Near the floor of a dining table base, this part runs out from a central column and carries four uprights. Measure in mm from its column end, centreline and underside.

- Uprights, 25 thick and 60 wide, stand centred at 177.5, 241.5, 305.5 and 369.5, with their feet 25 up. Each has two 3 mm pilots, 26 apart across the rail, for 4.5 × 50 screws that must enter 25.
- Two more such screws come out of the column 32 apart, 12.5 up, and reach 35 into the rail. Dragging the table pulls on this joint.
- The underside is 4 off a floor that gets mopped. A glide, 50 × 12 × 4 with two 6 mm pegs 10 long and 32 apart, carries the outer end, as far out as possible.
- Uprights bring down 400 N in all, or 1,000 N on the outermost.
- Shoes knock against it.
- 6,000 a year, cheap.

The rail is a beam between the column and its glide. At 100 N an upright it sees 16.9 N·m. MDF 61 × 25 mm, less the 9 mm countersinks at full depth, takes that at 3.8 MPa, against a strength of around 20. The outermost upright's 1,000 N, 10.5 past the glide's centre, gives less.

It is sawn 382 long from moulded strip, ending flush with the last upright. Edges that shoes meet are rounded to 1 mm.

I don't trust a thread in the board's end with the pull, so each screw runs through a 5 mm bore into a bought 12 × 9 barrel nut. Its pocket leaves 16 mm of board before the end and is 17 deep, so the floor holds the nut in line with the screw.

The glide is centred at 359, where its edge meets the rim of the outer upright's screw heads without covering them.

All face holes open downwards, for one router set-up. Paint goes on last, to seal them against mop water.

CAD program (CadQuery, mm):

```python
"""Floor rail. Carries the slats of one wing; the end at x = 0 butts against the column."""

import cadquery as cq

THICK = 25
RAIL_L, RAIL_W = 382, 61
SLATS = 4
BLOCK = 165
EDGE_R = 1  # on the edges that knees and shoes meet
LONG_D = 4.5
NUT_D = 12
NUT_H = 9
GLIDE_W = 12
PEG_D = 6
PEG_PITCH = 32
LONG_CLEAR = 5
LONG_SINK = 2 * LONG_D
SINK_ANGLE = 90
PEG_DEPTH, RAIL_BORE_DEPTH = 12, 38
NUT_DEPTH = (THICK + NUT_H) / 2  # the floor sets the nut's bore on the screw's axis
PAIR = 32  # between the two screws in the head of a slat or the end of a rail
FOOT_PAIR = 26  # closer in a slat's foot, so that it fits only with each pilot at its own screw
NUT_X = 22  # from the rail's inner end
SLAT_PITCH = (RAIL_L - BLOCK - THICK) / (SLATS - 1)
SLAT_XS = [BLOCK + THICK / 2 + i * SLAT_PITCH for i in range(SLATS)]  # along the rail
RAIL_GLIDE_X = SLAT_XS[-1] - (LONG_SINK + GLIDE_W) / 2  # as far out as leaves the outer slat's screws free
DOWN = (0, 0, -1)
LEFT = (-1, 0, 0)


def both(offset):
    return [-offset, offset]


def spots(xs, ys):
    """A grid of hole mouths on one face."""
    return [(x, y) for x in xs for y in ys]


RAIL_SLAT_SCREWS = spots(SLAT_XS, both(FOOT_PAIR / 2))
RAIL_NUT_POCKETS = spots([NUT_X], both(PAIR / 2))
RAIL_PEG_HOLES = spots([RAIL_GLIDE_X], both(PEG_PITCH / 2))
RAIL_END_BORES = spots(both(PAIR / 2), [0])

underside = cq.Workplane(cq.Plane(origin=(0, 0, 0), xDir=(1, 0, 0), normal=DOWN))
inner_end = cq.Workplane(cq.Plane(origin=(0, 0, THICK / 2), xDir=(0, 1, 0), normal=LEFT))

rail = (
    cq.Workplane("XY")
    .box(RAIL_L, RAIL_W, THICK, centered=(False, True, False))
    .edges("|X or (|Z and >X)")
    .fillet(EDGE_R)
    .copyWorkplane(underside)
    .pushPoints(RAIL_SLAT_SCREWS)
    .cskHole(LONG_CLEAR, LONG_SINK, SINK_ANGLE)
    .copyWorkplane(underside)
    .pushPoints(RAIL_NUT_POCKETS)
    .hole(NUT_D, NUT_DEPTH)
    .copyWorkplane(underside)
    .pushPoints(RAIL_PEG_HOLES)
    .hole(PEG_D, PEG_DEPTH)
    .copyWorkplane(inner_end)
    .pushPoints(RAIL_END_BORES)
    .hole(LONG_CLEAR, RAIL_BORE_DEPTH)
)

result = rail
```
